- Carries a flameproof ship's lamp of up to 8.5 kg under a deckhead and encloses its supply wiring.
- Datum: lower seat at z = 0 on the lamp's axis; x towards the cables, y to the back.
- Deckhead: four M10 bolts at x ±72, y ±66.
- Lamp housing below: flange Ø122, spigot Ø69.9 × 14, four M6 studs entering 12 mm on Ø106 at 45°.
- Terminal cover at y = 57, centre z = 45: spigot Ø69.9 × 14; four M6 screws, ±30 across and ±34 up, entering up to 13 mm.
- Cable glands M20 × 1.5, one each side at z = 46: 15 mm thread, 1.5 mm washer.
- Behind the cover: terminal block (two M4 screws 34 apart) and an 11 mm wide earth clamp. A second clamp outside.
- Explosion inside: 10 bar, joints at least 12.5 mm long, gap up to 0.2 mm.
- Salt air; 1,500 a year.

The box must hold 10 bar, stay light and open on four sides. I cast it in A356 in a gravity die, heat treat it to T6, then mill and drill it. The chamber, 118 mm wide, is larger than its 70 mm openings, so a sand core forms it.

The roof is 9.5 mm thick. As a clamped 118 × 82 mm plate it sees about 0.44 × 82² / 9.5² = 33 MPa at 10 bar.

Four slanting lugs, 13 mm thick, reach out to the bolts. Both spigots enter 70 mm bores, which leaves 0.1 mm play. Bosses inside the side walls give each gland 15 mm of thread, of which 13.5 mm engages. All screw holes into the walls are blind; those for the cover are tapped 14.5 mm deep, so a screw never bottoms.

A cast bar, 12 mm wide, crosses the opening behind the cover and carries the terminals. Milled slots there and outside stop the earth clamps turning. A raised panel in front gives the wiring 14 mm more depth.

The part in CadQuery (millimetres):

```python
"""Junction box."""

from math import cos, radians, sin, tan
import cadquery as cq

PITCH = {4: 0.7, 5: 0.8, 6: 1, 8: 1.25, 16: 1.5, 20: 1.5}
TAP_DRILL = {4: 3.3, 5: 4.2, 6: 5, 8: 6.8, 16: 14.5, 20: 18.5}
EDGE = 0.5  # chamfer on turned edges
BOX_W, BOX_D, BOX_H, BOX_FOOT, BOX_CORNER, BOX_DRAFT = 140, 86, 100.5, 3.5, 3, 1
PLATE_D, PLATE_T, PARTING = 110, 13, 92.5
LUG_X, LUG_Y, LUG_W, LUG_ANGLE, LUG_HOLE, LUG_COVE, LUG_BLEND = 72, 66, 30, 55, 11, 5, 16  # for M10 bolts
PANEL_W, PANEL_Y, PANEL_FOOT, PANEL_CORNER, PANEL_COVE = 89, 59, 7.5, 4, 6
SEAT_D = 121
ROOM_W, ROOM_D, ROOM_CORNER, ROOM_FLOOR, ROOM_ROOF, BAY_W, BAY_Y = 118, 68, 8, 17, 91, 66, 48  # wiring chamber
ENTRY, ENTRY_Z, ENTRY_X, ENTRY_SPOT = 20, 46, 68, 30  # M20 x 1.5 cable entries (EN 60423)
ENTRY_WALL, ENTRY_BOSS = 15, 28  # a boss inside takes the gland's whole thread
EARTH_X, EARTH_Y, EARTH_Z = 68.5, 36.5, 74  # outside earth screw
BAR_W, BAR_T, BAR_STEP, BLOCK_X, BLOCK_HOLES, BLOCK_SEAT, INNER_EARTH = 12, 12, 1.5, -6, 34, 45, 25  # the bar behind the cover that carries the terminals
EARTH_SLOT, SMALL_TAP = 11.1, 8.5  # the slots that keep the earth clamps from turning; depth of the M4 threads
PAD_Y, PORT_D, PORT_Z, PORT_DEEP, PORT_THROAT = 57, 70, 45, 16, 67
COVER_HOLES = (60, 68)
COVER_TAP = 14.5
NECK_CIRCLE = 106
NECK_BORE = 70
NECK_DEEP = 21
NECK_TAP = 13.6
CRADLE_L = 10
NECK = cq.Plane(origin=(0, 0, 0), xDir=(1, 0, 0), normal=(0, 0, -1))
PAD = cq.Plane(origin=(0, PAD_Y, PORT_Z), xDir=(1, 0, 0), normal=(0, 1, 0))
BAR = cq.Plane(origin=(0, ROOM_D / 2, PORT_Z), xDir=(1, 0, 0), normal=(0, 1, 0))
BLOCK = cq.Plane(origin=(BLOCK_X, ROOM_D / 2, PORT_Z), xDir=(1, 0, 0), normal=(0, 1, 0))
EARTH_IN = cq.Plane(origin=(INNER_EARTH, ROOM_D / 2, PORT_Z), xDir=(1, 0, 0), normal=(0, 1, 0))
EARTH_OUT = cq.Plane(origin=(EARTH_X, EARTH_Y, EARTH_Z), xDir=(0, 1, 0), normal=(1, 0, 0))
ENTRIES = [cq.Plane(origin=(side * ENTRY_X, 0, ENTRY_Z), xDir=(0, 1, 0), normal=(side, 0, 0)) for side in (1, -1)]


def turned(places, *points):
    """A body of revolution about z from its half section (r, z), at each point of a workplane."""
    body = cq.Workplane("XZ").polyline(points).close().revolve(360, (0, 0, 0), (0, 1, 0)).val()
    return places.eachpoint(lambda place: body.moved(place), True)


def drill_depth(d, thread):
    """Full-diameter depth of the hole under a blind thread."""
    return round(thread + 1.5 * PITCH[d] + 0.1, 1)


def tapped(places, d, thread):
    """Blind tapped holes, going down from z = 0."""
    r, deep = TAP_DRILL[d] / 2, drill_depth(d, thread)
    return turned(places, (0, 0), (d / 2, 0), (d / 2, -thread), (r, -thread), (r, -deep), (0, -deep - r * tan(radians(20))))


def bored(places, d, depth):
    """A bore with a chamfered mouth, going down from z = 0."""
    return turned(places, (0, 0), (d / 2 + EDGE, 0), (d / 2, -EDGE), (d / 2, -depth), (0, -depth))


def box_form():
    """The outside of the junction box."""
    lean, under = tan(radians(BOX_DRAFT)), BOX_H - PLATE_T
    parting = cq.Plane(origin=(0, 0, PARTING))

    x, y = LUG_X - LUG_W * cos(radians(LUG_ANGLE)), LUG_Y - LUG_W * sin(radians(LUG_ANGLE))
    plan = cq.Workplane(parting).rect(BOX_W, PLATE_D).extrude(1)
    for lugs, angle in (([(x, y), (-x, -y)], LUG_ANGLE), ([(x, -y), (-x, y)], -LUG_ANGLE)):
        plan = plan.union(cq.Workplane(parting).pushPoints(lugs).slot2D(3 * LUG_W, LUG_W, angle).extrude(1))
    plan = (
        plan.edges("|Z")
        .filter(lambda e: abs(e.Center().x) < LUG_X and abs(e.Center().y) < LUG_Y)
        .fillet(LUG_BLEND)
        .faces("<Z")
        .wires()
        .val()
    )
    plate = (
        cq.Workplane(parting)
        .add(plan)
        .toPending()
        .extrude(BOX_H - PARTING, taper=BOX_DRAFT)
        .faces(">Z")
        .edges()
        .fillet(1.5)
        .union(cq.Workplane(parting).add(plan).toPending().extrude(under - PARTING, taper=BOX_DRAFT))
    )

    wall = BOX_D / 2 - lean * (PARTING - under)
    half = [(BOX_D / 2 - lean * (PARTING - BOX_FOOT), BOX_FOOT), (wall, under), (wall + LUG_COVE + 1, under), (wall + LUG_COVE + 1, PARTING)]
    body = (
        cq.Workplane("YZ")
        .polyline(half + [(-y, z) for y, z in half[::-1]])
        .close()
        .extrude(BOX_W, both=True)
        .edges("|X")
        .filter(lambda e: abs(abs(e.Center().y) - wall) < 0.01)
        .fillet(LUG_COVE)
        .intersect(cq.Workplane(parting).rect(BOX_W, PLATE_D).extrude(BOX_FOOT - PARTING, taper=BOX_DRAFT))
    )
    body = (
        body.edges()
        .filter(lambda e: abs(e.Center().x) > BOX_W / 3 and e.Center().z < under - 0.1 or e.Center().z < BOX_FOOT + 0.1)
        .fillet(BOX_CORNER)
    )
    form = plate.union(body)

    # the raised panel in front, and the cover's pad at the back
    for middle, foot in ((-PANEL_Y / 2, PANEL_FOOT), (PANEL_Y / 2, BOX_FOOT)):
        panel = (
            cq.Workplane("XY", origin=(0, middle, PARTING))
            .rect(PANEL_W, PANEL_Y)
            .extrude(foot - PARTING, taper=BOX_DRAFT)
            .faces("<Z")
            .edges("|Y")
            .fillet(PANEL_CORNER)
        )
        form = form.union(panel)
    root = (
        cq.Workplane(parting)
        .rect(PANEL_W, BOX_D + 3 * PANEL_COVE)
        .extrude(1)
        .union(cq.Workplane(parting).rect(PANEL_W + 4 * PANEL_COVE, BOX_D - 0.3).extrude(1))
        .edges("|Z")
        .filter(lambda e: abs(e.Center().x) < PANEL_W / 2 + 1 and abs(e.Center().y) < BOX_D / 2)
        .fillet(PANEL_COVE)
        .faces("<Z")
        .wires()
        .val()
    )
    form = form.union(cq.Workplane(parting).add(root).toPending().extrude(PANEL_FOOT - PARTING, taper=BOX_DRAFT))

    seat = turned(
        cq.Workplane("XY"), (0, 0), (SEAT_D / 2, 0), (SEAT_D / 2 + lean * PANEL_FOOT, PANEL_FOOT), (0, PANEL_FOOT)
    ).intersect(cq.Workplane(parting).rect(BOX_W, 2 * PANEL_Y).extrude(-BOX_H, taper=BOX_DRAFT))
    return form.union(seat)


def box_room():
    """The wiring chamber: a bay behind the panel, a boss at each entry, and a throat to the port, which the terminal bar crosses."""
    inner, boss = ROOM_W / 2 - ENTRY_X, ENTRY_BOSS / 2
    throat = (
        cq.Workplane(BAR)
        .workplane(offset=-BAR_T / 2)
        .circle(PORT_THROAT / 2)
        .extrude(PAD_Y - ROOM_D / 2)
        .intersect(cq.Workplane("XY", origin=(0, 0, ROOM_FLOOR)).box(2 * BOX_W, 2 * BOX_W, BOX_H, centered=(True, True, False)))
    )
    bay = cq.Workplane("XY", origin=(0, -BAY_Y / 2, ROOM_ROOF)).rect(BAY_W, BAY_Y).extrude(ROOM_FLOOR - ROOM_ROOF)
    room = (
        cq.Workplane("XY", origin=(0, 0, ROOM_ROOF))
        .rect(ROOM_W, ROOM_D)
        .extrude(ROOM_FLOOR - ROOM_ROOF)
        .edges("|Z")
        .fillet(ROOM_CORNER)
        .union(bay)
        .edges("|Z")
        .filter(lambda e: abs(e.Center().x) < BAY_W / 2 + 1)
        .fillet(5)
        .faces("|Z")
        .edges()
        .fillet(4)
        .union(throat)
    )
    for entry in ENTRIES:
        room = room.cut(
            turned(
                cq.Workplane(entry),
                (0, 0), (boss + 6, 0), (boss + 6, inner), (boss + 1, inner), (boss, -ENTRY_WALL), (0, -ENTRY_WALL),
            )
            .edges("%CIRCLE")
            .edges(cq.selectors.RadiusNthSelector(1))
            .fillet(3)
        )

    # the bar's ends sweep into the back wall
    back, end = ROOM_D / 2, PORT_THROAT / 2 + BAR_T
    half = [(end + 5, back + BAR_STEP), (end + 5, back), (end, back), (end - BAR_T / 2, back - BAR_T)]
    bar = (
        cq.Workplane("XY", origin=(0, 0, PORT_Z))
        .polyline(half + [(-x, y) for x, y in half[::-1]])
        .close()
        .extrude(BAR_W / 2, both=True)
        .edges("|Z")
        .filter(lambda e: abs(e.Center().x) < end + 1)
        .fillet(5)
    )
    return room.cut(bar)


box = (
    box_form()
    .cut(box_room())
    .cut(cq.Workplane("XY", origin=(0, 0, BOX_H)).rarray(2 * LUG_X, 2 * LUG_Y, 2, 2).circle(LUG_HOLE / 2).extrude(-PLATE_T))
    .cut(bored(cq.Workplane(NECK), NECK_BORE, NECK_DEEP))
    .cut(cq.Workplane(PAD).box(PANEL_W + 1, 2 * BOX_H, 10, centered=(True, True, False)))
    .cut(bored(cq.Workplane(PAD), PORT_D, PORT_DEEP))
)
for entry in ENTRIES:
    box = box.cut(cq.Workplane(entry).circle(ENTRY_SPOT / 2).extrude(5))
    box = box.cut(cq.Workplane(entry).circle(ENTRY / 2).extrude(-ENTRY_WALL))
for seat, width in ((BLOCK, BLOCK_SEAT), (EARTH_IN, EARTH_SLOT)):
    box = box.cut(cq.Workplane(seat).box(width, BAR_W, BAR_STEP, centered=(True, True, False)))
box = (
    box.cut(cq.Workplane(EARTH_OUT).slot2D(CRADLE_L + 2 + EARTH_SLOT, EARTH_SLOT).extrude(5))
    .cut(tapped(cq.Workplane(NECK).polarArray(NECK_CIRCLE / 2, 45, 360, 4), 6, NECK_TAP))
    .cut(tapped(cq.Workplane(PAD).rarray(*COVER_HOLES, 2, 2), 6, COVER_TAP))
    .cut(tapped(cq.Workplane(EARTH_OUT), 4, SMALL_TAP))
    .cut(tapped(cq.Workplane(EARTH_IN), 4, SMALL_TAP))
    .cut(tapped(cq.Workplane(BLOCK).rarray(BLOCK_HOLES, 1, 2, 1), 4, SMALL_TAP))
)

result = box
```
